This half of a robot's left claw joins wheel, motor and body. Datum: the claw's centre on the seam with the ABS outer half; mm, distances inward.

- Outer half: rim radius 27.7, foot 16.7 below centre; a rebate inside its rim, out to radius 26.55 and 1.4 deep. Its front pincer slot, 3.1 wide at the seam, continues here; its midline passes 1.5 below centre and rises 2° toward the front.
- Wheel axis 3.5 below centre; tyre 45.9 × 9, centred on the seam. Hub journal 6.4 across, from 5 to 7.3.
- Gearbox: 12 wide, 10 high, 9 long, face at 8.5; the motor behind it is as wide.
- Drum: wall from 9.8. Opening 22.3 wide up to 0.3 above centre, then 15.7 wide up to 3.2 above.
- Base: seats 3.1 below centre, at 22.5 and 8.6 either side of the axis, for 2.3 screws from above; floor 10.1 below centre.
- Motor clamp: lies on this half under the same screws, underside 0.1 below centre, from 17.5 to 27.5; it keeps the gearbox from backing out.
- Loads: 98 N upward on the wheel, 90 N outward pull.
- 50,000 a year.

Three things must line up here: the wheel, the gearbox and the base. One ABS moulding holds all of them, and it is welded to the outer half round a 0.9 mm lip that enters the rebate.

A box-shaped neck, its walls 1.5 mm thick at the root and 1.3 mm at the end, takes the gearbox with 0.15 to 0.3 mm of play and passes into the drum. Its top clears the opening by about 0.1 mm, so a hard push on the robot goes from the drum straight into the neck: 98 N × 10 mm gives about 3.5 MPa.

Two rails, 3 mm thick, run on beside the motor to the base's seats. Each has a 2.5 mm hole for its screw. A 90 N pull gives about 7 MPa beside the holes.

A 6.7 mm bore round the hub's journal backs the wheel, so a hard push doesn't rest on the motor's shaft alone. The pincer slot stops 13 mm from the centre, where it would otherwise run into the rails and the neck.

The model, in CadQuery:

```python
"""Left inner claw. The origin is the claw's centre on the seam; Z points inward, Y up and -X to the front."""

import math
import cadquery as cq

FIT_DRAFT = 0.6  # upright walls lean to leave the mould
PASS_D = 2.6
END_PLAY = 0.3
CLAW_X = 70.5
CLAW_Z = 26
CLAW_R, CLAW_HALF, CLAW_CROWN = 27.7, 9.2, 10.5
CLAW_FOOT, CLAW_FOOT_DRAFT = 9.3, 3
CLAW_WALL = 2.2
SIDE_R, SIDE_SINK = 21.1, 0.7
NOTCH_W = 3.6
NOTCH_DROP = 1.5
NOTCH_TILT = 2
NOTCH_EDGE = 0.3
INNER_NOTCH_END, NOTCH_WALL, NOTCH_DRAFT = 13, 1.1, 3
TONGUE_W = 0.9
TONGUE_H = 1.2
TYRE_D, TYRE_W, TYRE_EDGE = 45, 9, 1.6
TYRE_GAP, TYRE_STRETCH = 0.7, 0.45
HUB_JOURNAL_D = 6.4
HUB_HALF = 5
NECK_L, NECK_WALL = 8.8, 1.6
RAIL_HALF, RAIL_T, RAIL_TOP, RAIL_END = 11, 3, 25.9, 43.5
CLAMP_X, CLAMP_SCREW_Y = 48, 8.6
MOTOR_W = 12
MOTOR_H = 10


def lean(height, angle):
    """How far a drafted wall leans over that height."""
    return abs(height) * math.tan(math.radians(angle))


def polar(radius, angle, centre=(0, 0)):
    return centre[0] + radius * math.cos(math.radians(angle)), centre[1] + radius * math.sin(math.radians(angle))


AXLE_Z = TYRE_D / 2
SIDE_H = CLAW_HALF - SIDE_SINK


def prism(outline, root, tip, angle):
    """Extrudes an outline from the height of its root, and drafts it so that it narrows toward its tip."""
    block = outline.extrude(abs(tip - root), taper=angle)
    if tip < root:
        block = block.mirror("XY")
    return block.translate((0, 0, root))


def boss(place, d, root, tip, angle):
    """A drafted round, d across at its tip."""
    radii = [d / 2 + lean(tip - root, angle), d / 2]
    if tip < root:
        radii.reverse()
    return cq.Workplane(obj=cq.Solid.makeCone(*radii, abs(tip - root), cq.Vector(*place, min(root, tip))))


def pilot(place, mouth, floor, d):
    """A cored hole, d across half way down, with a lead-in at the mouth."""
    taper = lean(floor - mouth, FIT_DRAFT)
    core = boss(place, d - taper, mouth, floor, FIT_DRAFT)
    return core.union(boss(place, d + taper - 0.02, mouth, mouth + math.copysign(0.4, floor - mouth), 35))


def oblong(length, width, corner, at=(0, 0)):
    outline = cq.Sketch().rect(length, width).vertices().fillet(corner)
    return cq.Workplane(origin=(*at, 0)).placeSketch(outline)


AXLE_IN_CLAW = (0, AXLE_Z - CLAW_Z)


def place_notch(shape):
    return shape.rotate((0, 0, 0), (0, 0, 1), -NOTCH_TILT).translate((0, -NOTCH_DROP, 0))


def claw_body(inset):
    """The crowned disc with its sunk side, or with an inset, the room in it."""
    centre, crown = (CLAW_R - CLAW_CROWN, -0.3), CLAW_CROWN - inset
    height = SIDE_H - 0.85 * inset if inset else CLAW_HALF
    start, end = (math.degrees(math.asin((z - centre[1]) / crown)) for z in (0, height))
    arc = [polar(crown, angle, centre) for angle in (start, (start + end) / 2, end)]
    side = [(0, height)] if inset else [(SIDE_R + 0.3, CLAW_HALF), (SIDE_R, SIDE_H), (0, SIDE_H)]
    return (
        cq.Workplane("XZ")
        .moveTo(*arc[0])
        .threePointArc(arc[1], arc[2])
        .polyline([*side, (0, 0)], includeCurrent=True)
        .close()
        .revolve(360, (0, 0, 0), (0, 1, 0))
    )


def tyre_room(grow):
    """Round the tyre as it sits, stretched, on its rim."""
    return (
        cq.Workplane(origin=(*AXLE_IN_CLAW, -1))
        .circle(TYRE_D / 2 + TYRE_STRETCH + grow)
        .extrude(TYRE_W / 2 + grow + 1)
        .faces(">Z")
        .edges()
        .fillet(TYRE_EDGE + grow)
    )


def claw_notch(end, inset):
    """The pincer's groove, whose floor clears the tyre; with an inset, the wall round it."""
    top = CLAW_HALF + 1
    half = NOTCH_W / 2 + inset + lean(top / 2, NOTCH_DRAFT)
    outline = cq.Workplane(origin=(-end - NOTCH_W / 2 - CLAW_R / 2, 0, 0)).slot2D(CLAW_R + 2 * half, 2 * half)
    notch = place_notch(prism(outline, top, 0, NOTCH_DRAFT))
    return notch.cut(tyre_room(TYRE_GAP + NOTCH_WALL - inset))


def claw_underside():
    """All that lies below the claw's flat foot."""
    return (
        cq.Workplane()
        .box(4 * CLAW_R, CLAW_R, 4 * CLAW_R)
        .translate((0, -CLAW_R / 2, 0))
        .rotate((0, 0, 0), (1, 0, 0), -CLAW_FOOT_DRAFT)
        .translate((0, CLAW_FOOT - CLAW_Z, 0))
    )


def claw_step():
    """The weld step's ring, broken at the notch."""
    gap = cq.Workplane().box(2 * CLAW_R, NOTCH_W + 2 * NOTCH_WALL + 1, 4 * TONGUE_H).translate((-CLAW_R, 0, 0))
    return (
        cq.Workplane()
        .circle(CLAW_R - CLAW_WALL + TONGUE_W)
        .circle(CLAW_R - CLAW_WALL)
        .extrude(-TONGUE_H)
        .cut(place_notch(gap))
    )


def on_notch_mouth(edge):
    """Whether an edge bounds the notch on the claw's side or down its crown."""
    centre = edge.Center()
    return (centre.z > 8 and centre.x < -10) or (centre.z > 1 and centre.x < -25)


def claw_half(notch_end):
    return (
        claw_body(0)
        .cut(claw_notch(notch_end, 0))
        .edges()
        .filter(on_notch_mouth)
        .fillet(NOTCH_EDGE)
        .cut(claw_body(CLAW_WALL).cut(claw_notch(notch_end, NOTCH_WALL)))
        .cut(tyre_room(TYRE_GAP - 0.05))
    )


def rail_cores():
    """The holes for the clamp's screws, across the rails."""
    return (
        cq.Workplane("XZ", origin=(0, RAIL_TOP - RAIL_T - 1 - CLAW_Z, 0))
        .pushPoints([(-CLAMP_SCREW_Y, CLAW_X - CLAMP_X), (CLAMP_SCREW_Y, CLAW_X - CLAMP_X)])
        .circle(PASS_D / 2 - 0.05)
        .extrude(-3 * CLAW_R)
    )


end = CLAW_X - RAIL_END
spread = lean(CLAW_X - CLAMP_X - SIDE_H, FIT_DRAFT)

# neck with the gearbox's socket, rails for the clamp, the bearing of the hub's journal and the weld tongue
neck = prism(
    oblong(MOTOR_W + 2 * NECK_WALL, MOTOR_H + 2 * NECK_WALL, 1.5, AXLE_IN_CLAW), SIDE_H, SIDE_H + NECK_L, FIT_DRAFT
)
rails = prism(
    oblong(2 * RAIL_HALF, RAIL_T + 2 * spread, 0.5, (0, RAIL_TOP - RAIL_T / 2 - CLAW_Z)), SIDE_H, end, FIT_DRAFT
)
socket_size = [size + 0.15 + 2 * lean(end - SIDE_H, FIT_DRAFT) for size in (MOTOR_W, MOTOR_H)]
socket = prism(cq.Workplane(origin=(*AXLE_IN_CLAW, 0)).rect(*socket_size), end, SIDE_H, FIT_DRAFT)

claw = (
    claw_half(INNER_NOTCH_END)
    .union(neck)
    .union(rails)
    .cut(socket)
    .cut(rail_cores())
    .union(boss(AXLE_IN_CLAW, HUB_JOURNAL_D + 3.2, SIDE_H - 1, HUB_HALF + END_PLAY, 3))
    .cut(pilot(AXLE_IN_CLAW, HUB_HALF + END_PLAY, SIDE_H, HUB_JOURNAL_D + 0.3))
    .union(claw_step())
    .cut(claw_underside())
)

result = claw
```
